Behind the table of a sheet router the bed's tubes lie open to chips and need a lid, 150 a year. Take the tops of the two outer tubes as datum. They have M5 threads in a rectangle of 1330 mm across and 260 mm along, each with a 16 mm spacer that the lid rests on. Three tubes between them stand 2 mm higher. From the middle of the rectangle, the table ends 189 mm ahead and the bed 179 mm behind. The lid must stay below the table's surface, 27 mm up, and between the gantry's uprights, which pass 771 mm to each side. It carries only chips and the odd tool.

With nothing but chips to carry, 1.5 mm DC01 sheet is enough, laser cut, bent and powder coated. The lid is 1,490 x 364 mm: it nearly closes the gap to the table, reaches 3 mm past the bed's end, and leaves 26 mm to each upright.

A flat sheet held at four points 1,330 mm apart would sag and rattle. All four edges are therefore bent down 15 mm. Their lower edges lie 2.5 mm above the datum at the screws, only 0.5 mm over the three higher tubes. Even with these edges the 7 kg lid would sag about 3 mm between its screws, so the front edge comes to rest on the three tubes by the lid's own weight, and they bear it if somebody leans there. The rear edge hangs free behind the bed's end and keeps its 3 mm of sag, which does no harm in a lid against chips.

Four 5.5 mm holes match the threads. The top lies 17.5 mm up; with the screw heads it is still under the table's surface, so a sheet slides over it.

CAD program (OpenSCAD, mm):

```openscad
// Rear cover. Its origin is the middle of its top face, 17.5 above the tops of the two outer tubes.

$fn = 96;

SHEET = 1.5;
STOUT = 2;
CLEAR_5 = 5.5;
RISER_X = 665;
REAR_COVER = [1490, 364];
REAR_SPACER = 16;
REAR_SCREW_SPAN = 260;
SIDES = [-1, 1];
DEPTH = REAR_SPACER + SHEET - STOUT - 0.5;
GAP = 0.2;
eps = 0.01;

function arc(r, from, to) =
    let (n = $fn / 4)
    [for (i = [0 : n]) let (a = from + (to - from) * i / n) r * [cos(a), sin(a)]];

// Section of the bend about its centre, with short tabs into the floor and the flange
module heel(t) {
    polygon(concat(
        [[-eps, 2 * t]],
        arc(2 * t, 90, 0),
        [[2 * t, -eps], [t, -eps]],
        arc(t, 0, 90),
        [[-eps, t]]
    ));
}

// Bend and flange along the +x side of a sheet, whose outer face is at x = reach
module side(length, reach, t, depth, gap) {
    // corner reliefs
    translate([reach - 2 * t, 0, -2 * t])
        rotate([90, 0, 0])
            linear_extrude(length - 6 * t, center = true)
                heel(t);

    width = length - 2 * t - 2 * gap;
    translate([reach - t, -width / 2, -depth])
        cube([t, width, depth - 2 * t]);
}

// Sheet under z = 0 with a flange bent down from each side
module tray(size, t, depth, gap) {
    translate([-size.x / 2 + 2 * t, -size.y / 2 + 2 * t, -t])
        cube([size.x - 4 * t, size.y - 4 * t, t]);
    for (a = [0, 180]) {
        rotate(a) side(size.y, size.x / 2, t, depth, gap);
        rotate(a + 90) side(size.x, size.y / 2, t, depth, gap);
    }
}

difference() {
    tray(REAR_COVER, SHEET, DEPTH, GAP);
    for (a = SIDES, b = SIDES)
        translate([a * RISER_X, b * REAR_SCREW_SPAN / 2, -SHEET - eps])
            cylinder(d = CLEAR_5, h = SHEET + 2 * eps);
}
```
